A sensor must report when an indexing gearbox stands in dwell. It reads a cam disc on the gearbox's shaft, and this part holds it there. Datum: the shaft's axis at the gearbox's rear face; x across, y away from the face, z up. Sizes in mm.

- The face has M8 threads, 18 deep, at x ±62, z 45.
- The disc is 14 thick, with its middle at y 18. Its lobe has a radius of 32, its hub 22.5.
- The inductive sensor has an M12×1 barrel 31 long under a 17 mm hexagon head. Its range is 4: it must see the lobe and miss the hub.
- The gearbox ends at x −80, and a deck lies at z 111.
- It carries only the sensor, 25 g, and its lead.
- 40 are needed a year.

The sensor should find its distance without being adjusted. The bar's top is therefore at z 65: with the hexagon seated on it, the 31 mm barrel ends at z 34, which is 2 mm above the lobe and 11.5 mm above the hub. With a range of 4 mm, it switches clearly between them. The bar's underside, at z 35, clears the turning lobe by 3 mm.

That makes the bar 30 mm high. It is also 30 mm deep, so ordinary square bar will do. The sensor stands at y 18, over the middle of the cam, and the corners of its head reach to y 28, so the whole head rests on metal.

The bar is 148 mm long and bridges the gearbox's two M8 threads. Each screw passes through a plain 9 mm hole with 12 mm of bar beyond its centre.

The load is negligible, so aluminium is chosen because it mills and taps quickly. Three holes and two ends are little work at 40 a year.

The part in build123d (millimetres):

```python
"""Dwell bar. The origin lies on the cam shaft, at the indexer's face."""

from build123d import *

BACK = (0, 1, 0)
UP = (0, 0, 1)
CUT = Mode.SUBTRACT
CLEARANCE = {3: 3.4, 4: 4.5, 5: 5.5, 6: 6.6, 8: 9, 10: 11, 12: 13.5}


def grid(xs, ys, z=0):
    return [(x, y, z) for x in xs for y in ys]


def pair(size):
    return (-size / 2, size / 2)


def on_y(points, y):
    return [(p[0], y, p[1]) for p in points]


WORM_SCREWS = grid(pair(124), (-5, 45))
DWELL_SCREWS, DWELL_BAR, DWELL_BAR_T = WORM_SCREWS[1::2], (35, 65), 30
DWELL_Y = 18


def span(size):
    return sorted(size) if isinstance(size, tuple) else pair(size)


def outline(corners, plane=Plane.XY):
    """A sketch through corners (u, v) or (u, v, radius)."""
    with BuildSketch() as sketch:
        Polygon(*[c[:2] for c in corners], align=None)
        for u, v, radius in (c for c in corners if len(c) > 2 and c[2]):
            fillet(sketch.vertices().sort_by_distance((u, v, 0))[0], radius)
    return plane * sketch.sketch


def prism(corners, depth, plane=Plane.XY, mode=Mode.ADD):
    low, high = span(depth)
    extrude(outline(corners, plane.offset(low)), high - low, dir=plane.z_dir, mode=mode)


def block(x, y, z, r=0, mode=Mode.ADD, plane=Plane.XY):
    """A box; each size is a width about zero or a (from, to) pair, r rounds the upright edges."""
    (x0, x1), (y0, y1) = span(x), span(y)
    prism([(x0, y0, r), (x1, y0, r), (x1, y1, r), (x0, y1, r)], z, plane, mode)


def facing(point, way):
    return Plane(origin=point, z_dir=way).location


def rounds(d, points, way, length, mode=Mode.ADD):
    with Locations(*[facing(p, way) for p in points]):
        Cylinder(d / 2, length, align=(Align.CENTER, Align.CENTER, Align.MIN), mode=mode)


def holes(d, points, way, depth):
    rounds(d, points, way, depth, CUT)


with BuildPart() as part:
    block(148, (0, DWELL_BAR_T), DWELL_BAR)
    holes(CLEARANCE[8], on_y(DWELL_SCREWS, 0), BACK, DWELL_BAR_T)
    holes(12, [(0, DWELL_Y, DWELL_BAR[0])], UP, DWELL_BAR[1])  # sensor M12

result = part.part
```
